- Last pinion of a servo's gear train, turning on a fixed, hardened Ø2.1 pin. Heights in mm from its upper end, measured downward.
- Drives a 33-tooth wheel, module 0.5, 20°, shifted −0.5: centre distance 10.75, heights 2.4 to 6.6. Ratio 3.3.
- Carries a driving wheel 2.0 wide at heights 0 to 2.0, whose tooth roots lie on Ø12.6. The two are fixed together for life.
- Torque from that wheel at stall: 0.83 N·m, either way; 307 N on the driven teeth.
- Between a bush at height −0.1 and another gear at 6.75.
- Greased; little play is wanted.
- 5,000 needed each year.

Ten teeth follow from the ratio. At 20° they would be undercut unless shifted by at least 7/17, or 0.41, so I shift them 0.5. I also turn the tips down to 6.3 mm, which keeps them from running to a point.

One tooth taking all 307 N at its tip would see about 600 MPa at its 0.87 mm root. That needs case-hardened 16MnCr5. The 2.12 mm bore leaves a 1.06 mm rim under the teeth and 0.02 mm of play on the pin.

The teeth are hobbed through the whole 6.7 mm length, so the hob needs no run-out beside the wheel. Over the top 2.0 mm they are then turned down to 5.7 mm. This toothed stub presses into the wheel, which drives it by its flanks, and the full teeth form a shoulder for the wheel to sit on.

CAD program (FreeCAD, mm):

```python
"""Third pinion, drawn upside down: its upper end lies at Z = 0, and Z counts the heights downward from there."""

import math
import FreeCAD as App
import Part
from FreeCAD import Vector

LEAD_IN = 0.2
PRESSURE_ANGLE, SHIFT, TOPPING, BACKLASH = 20, 0.5, 0.2, 0.01
MODULE, TEETH = 0.5, 10


def polar(r, degrees):
    return Vector(r * math.cos(math.radians(degrees)), r * math.sin(math.radians(degrees)), 0)


TIP_D = MODULE * (TEETH + 2 + 2 * (SHIFT - TOPPING))
ROOT_D = MODULE * (TEETH - 2.5 + 2 * SHIFT)

PIN_D = 2.1
PIN_PLAY = 0.02
WHEEL_3_W = 2.0
PINION_3_L = 6.7
STUB_3_D = 5.7
TOOTH_CHAMFER = 0.1


def half_tooth(r):
    """Half the angle that a tooth spans at a radius; the flank is radial below the base circle."""
    alpha = math.radians(PRESSURE_ANGLE)
    pitch_r = MODULE * TEETH / 2
    thickness = MODULE * (math.pi / 2 + 2 * SHIFT * math.tan(alpha)) - BACKLASH
    roll = math.acos(min(1, pitch_r * math.cos(alpha) / r))
    return math.degrees(thickness / (2 * pitch_r) + math.tan(alpha) - alpha - math.tan(roll) + roll)


def teeth_outline():
    """A spur gear with a tooth on +X."""
    root, tip, pitch = ROOT_D / 2, TIP_D / 2 + 0.01, 360 / TEETH
    start = MODULE * TEETH / 2 * math.cos(math.radians(PRESSURE_ANGLE))
    flank = [(r, half_tooth(r)) for r in (start, 0.6 * start + 0.4 * tip, tip)]
    foot = flank[0][1]
    edges = []
    for k in range(TEETH):
        a = k * pitch
        rising = [polar(r, a - half) for r, half in flank]
        falling = [polar(r, a + half) for r, half in reversed(flank)]
        edges += [
            Part.LineSegment(polar(root, a - foot), rising[0]).toShape(),
            Part.Arc(*rising).toShape(),
            Part.LineSegment(rising[-1], falling[0]).toShape(),
            Part.Arc(*falling).toShape(),
            Part.LineSegment(falling[-1], polar(root, a + foot)).toShape(),
            Part.LineSegment(polar(root, a + foot), polar(root, a + pitch - foot)).toShape(),
        ]
    return Part.Face(Part.Wire(edges))


def turned_outline(points):
    """Half a section, from (diameter, height) pairs."""
    corners = [Vector(d / 2, 0, z) for d, z in points]
    return Part.Face(Part.makePolygon(corners + corners[:1]))


# The pinion's blank, its stub at the bottom; the bore has a lead-in at that end.
bore, c = PIN_D + PIN_PLAY, TOOTH_CHAMFER
PINION_3_SECTION = [
    (bore, c), (bore + 2 * c, 0), (STUB_3_D - 2 * LEAD_IN, 0), (STUB_3_D, LEAD_IN), (STUB_3_D, WHEEL_3_W),
    (TIP_D, WHEEL_3_W), (TIP_D, PINION_3_L - c), (TIP_D - 2 * c, PINION_3_L), (bore, PINION_3_L),
]

blank = turned_outline(PINION_3_SECTION).revolve(Vector(0, 0, 0), Vector(0, 0, 1), 360)
# Half a pitch round, so that the blank's seam falls in a gap between teeth
blank.rotate(Vector(0, 0, 0), Vector(0, 0, 1), 180 / TEETH)
teeth = teeth_outline().extrude(Vector(0, 0, PINION_3_L))

result = blank.common(teeth)
Part.show(result)
```
